- Catches one end of a mower's front axle pin when the mower is picked up. On the ground the pin rests against the chassis above and doesn't touch this part.
- Datum: the deck's flat underside below the middle of the pin; x across, y along the pin, z up, in mm.
- Pin: 10 mm in diameter, axis at z 20 in use. It must come to rest at z 14.
- The pin's end reaches y 30. A sliding yoke occupies everything up to y 20.
- The pin drops through a slot in the deck, about 11 mm wide. The deck is flat beside it.
- The axle weighs 41 N, and springs take off up to 21 N. It falls 6 mm onto two such parts.
- It must come off from below, to free the axle.
- Mud and water; 120,000 a year.

The load is small but comes as a knock, and the part lives in mud. Glass-filled nylon takes both and needs no coating.

A 3 mm plate lies under the deck and bridges the slot. Two 3.5 mm screws, at x ±11.5, hold it from below, so four screws in all free the pin. From the plate a post 10.4 mm wide rises into the slot. Its top is hollowed to the pin's own 10 mm diameter, with the lowest point at z 9, so the pin stops at z 14 and can't roll sideways.

The post spans y 21 to 30, clear of the yoke and under the free end of the pin. It is cored from below and keeps 2.5 mm under the pin, so the thick block doesn't sink or warp. The cap is the same at both ends of the pin.

CAD program (build123d, mm):

```python
"""Pivot cap. It closes the slot in the deck and catches the pivot pin when the axle drops; y counts from the axle's middle, and z from the lawn, 100 below the deck's underside."""

import math
from build123d import *

DRAFT = 1
FINE = 0.6  # draft of ribs, bosses and bores
AXLE_Z = 120
PIVOT_D = 10
PIVOT_LENGTH = 60
PIVOT_CAP_SCREW, PIVOT_CAP_T = (11.5, 26.5), 3  # from the axle's middle
AXLE_DROP = 6
TUNNEL_HALF = 20
DECK = 100
FRONT = Plane.XZ
CUT = Mode.SUBTRACT


def tan(degrees):
    return math.tan(math.radians(degrees))


def pairs(points):
    """Each point and its twin on the other side."""
    return [(side * x, *rest) for x, *rest in points for side in (1, -1) if x or side > 0]


def rect(x0, x1, y0, y1, r=0):
    return [(x0, y0, r), (x1, y0, r), (x1, y1, r), (x0, y1, r)]


def outline(points, z=0, inset=0, shrink=None):
    """A closed wire through (x, y, corner radius), moved inward by inset (one for all edges, or one each); shrink comes off the radii."""
    count, spots = len(points), [Vector(p[0], p[1], z) for p in points]
    insets = inset if isinstance(inset, list) else [inset] * count
    shrink = min(insets) if shrink is None else shrink
    turn = math.copysign(1, sum(a.cross(b).Z for a, b in zip(spots, spots[1:] + spots[:1])))
    ways = [(b - a).normalized() for a, b in zip(spots, spots[1:] + spots[:1])]
    corners = []
    for k in range(count):
        a, b = ways[k - 1], ways[k]
        sine = a.cross(b).Z
        corner = spots[k] + (a * -insets[k] + b * insets[k - 1]) * (turn / sine)
        r = points[k][2] if len(points[k]) > 2 else 0
        r = r and max(r - shrink * math.copysign(1, sine * turn), 0.3)
        half = math.radians(a.get_angle(b)) / 2
        corners.append((corner - a * (r * math.tan(half)), corner + (b - a).normalized() * (r / math.cos(half) - r), corner + b * (r * math.tan(half)), r))
    edges = []
    for here, there in zip(corners, corners[1:] + corners[:1]):
        edges += [Edge.make_three_point_arc(*here[:3])] if here[3] else []
        edges.append(Edge.make_line(here[2], there[0]))
    return Wire(edges)


def sketch(points, z=0, inset=0, on=Plane.XY):
    return on * Face(outline(points, z, inset))


def section(points):
    """A sketch (r, z, corner radius) to revolve about z."""
    return sketch(points, on=Plane.XZ)


def turned(points, at=(0, 0), on=Plane.XY):
    return on * (Pos(*tuple(at)[:2]) * Solid.revolve(section(points), 360, Axis.Z))


def blend(wires, on=Plane.XY):
    return on * Solid.make_loft(wires, ruled=True)


def taper(points, z0, z1, draft=DRAFT, inset=0, on=Plane.XY, at=None):
    """A drafted extrusion that narrows from z0 toward z1; the outline holds at z0, or at the height given."""
    lean = tan(draft) * math.copysign(1, z1 - z0)
    insets = inset if isinstance(inset, list) else [inset] * len(points)
    return blend([outline(points, z, [i + lean * (z - (z0 if at is None else at)) for i in insets]) for z in (z0, z1)], on)


def peg(at, d, z0, z1, draft=FINE, on=Plane.XY):
    """A round post or hole, d across at z0, that narrows toward z1."""
    return turned([(0, z0), (d / 2, z0), (d / 2 - abs(z1 - z0) * tan(draft), z1), (0, z1)], at, on)


def hole(at, d, z0, z1, on=Plane.XY):
    return peg(at, d, z0, z1, 0, on)


(x, y), foot, seat = PIVOT_CAP_SCREW, DECK - PIVOT_CAP_T, AXLE_Z - AXLE_DROP - PIVOT_D / 2
post = rect(-5.2, 5.2, TUNNEL_HALF + 1, PIVOT_LENGTH / 2, 1)
with BuildPart() as cap:
    add([taper(rect(-x - 5, x + 5, TUNNEL_HALF + 0.9, y + 5, 3), foot, DECK), taper(post, DECK, seat + 1.2, FINE)])
    add([taper(post, foot, seat - 2.5, FINE, 2.3), hole((0, AXLE_Z - AXLE_DROP), PIVOT_D, -PIVOT_LENGTH, 0, FRONT), *(hole(at, 3.9, foot, DECK) for at in pairs([(x, y)]))], mode=CUT)

result = cap.part
```
